The tether of an underwater vehicle also lifts it, and this part takes the pull: 1,400 N straight astern. The tether ends in a moulded rubbery sleeve with a neck 28 mm across and 60 mm long; ahead of the neck is a collar, 34 mm across. The sleeve's axis runs level, 65.5 mm above a stainless steel plate 8 mm thick, whose top is our datum. The plate has four 6.6 mm holes, 24 mm apart athwart and 26 mm along, for M6 screws from below. A deck 8 mm thick lies on the plate; its cut-out round you is 46 mm wide and starts 26 mm ahead of the holes' centre. The crew must be able to lift the tether out upward without pulling the plug through. A loose upper half, drawn separately, starts 2.5 mm above the axis. It has four M5 clearance holes, 61.1 mm apart athwart and 26 mm along. We need 20 a year, for sea water.

The pull should go through shape, not grip. The sleeve lies in a half bore of 28.1 mm, and its collar bears on the front face. Over both halves, less the gap between them, that face offers 258 mm², so the collar sees 5.4 MPa.

I mill it from acetal, which doesn't corrode between plate and screws. The foot is 40 mm wide, 3 mm clear of the deck on each side, and 40 mm long, because the pull tips it astern: 1,400 N × 65.5 mm = 92 N m. That bends the foot, less its screw holes, to about 10 MPa. The front pair of M6 screws, 33 mm from the tipping edge, holds at most 1,390 N each; an M6 × 20 screw fills 12 mm of its 17 mm thread.

An ear on each side, 14 mm thick, takes the upper half's M5 screws. The ears end 2.5 mm below the axis, so a gap of 5 mm is left to tighten. Fillets of 6 mm lead the ears into the leg.

The part in OpenSCAD (millimetres):

```openscad
// Tether anchor. The origin lies on the sleeve's axis, at half the part's length: y points up, z astern, and the plate's top is at y = -65.5.

$fn = 96;

eps = 0.01;
SIDES = [1, -1];
LOWER_Z = 82;
BAR_T = 5;
DECK_Z = LOWER_Z + BAR_T / 2;
SLIT = 5;
EAR = 13;
JAW = 14;
CLAMP_FILLET = 6;
ANCHOR_ROWS = [13, -13];
TETHER_Z = 150;

bore = 28.1;
wall = 10;
width = 40;
foot_pitch = 24;
length = 40;
leg = TETHER_Z - DECK_Z;
reach = bore / 2 + wall + EAR;

// A tapped hole from the origin up along z; a thread stands at its major diameter.
module tapped(size, pitch, tap_depth, depth) {
    r = (size - pitch) / 2;
    tip = r / tan(118 / 2);
    rotate_extrude()
        polygon([
            [0, -eps], [size / 2, -eps], [size / 2, tap_depth],
            [r, tap_depth], [r, depth], [0, depth + tip]
        ]);
}

// A split clamp's saddle: what it holds is laid in from above.
module half_outline() {
    difference() {
        offset(r = -CLAMP_FILLET) offset(delta = CLAMP_FILLET)
            union() {
                translate([-width / 2, -leg])
                    square([width, leg - SLIT / 2]);
                translate([-reach, -SLIT / 2 - JAW])
                    square([2 * reach, JAW]);
            }
        circle(d = bore);
    }
}

module jaw_holes() {
    for (row = ANCHOR_ROWS, s = SIDES)
        translate([s * (bore / 2 + wall + EAR / 2), -SLIT / 2, row])
            rotate([90, 0, 0])
                tapped(5, 0.8, JAW + 2, JAW + 3.5);
}

module foot_holes() {
    for (row = ANCHOR_ROWS, s = SIDES)
        translate([s * foot_pitch / 2, -leg, row])
            rotate([-90, 0, 0])
                tapped(6, 1, 17, 19.5);
}

difference() {
    linear_extrude(height = length, center = true)
        half_outline();
    jaw_holes();
    foot_holes();
}
```
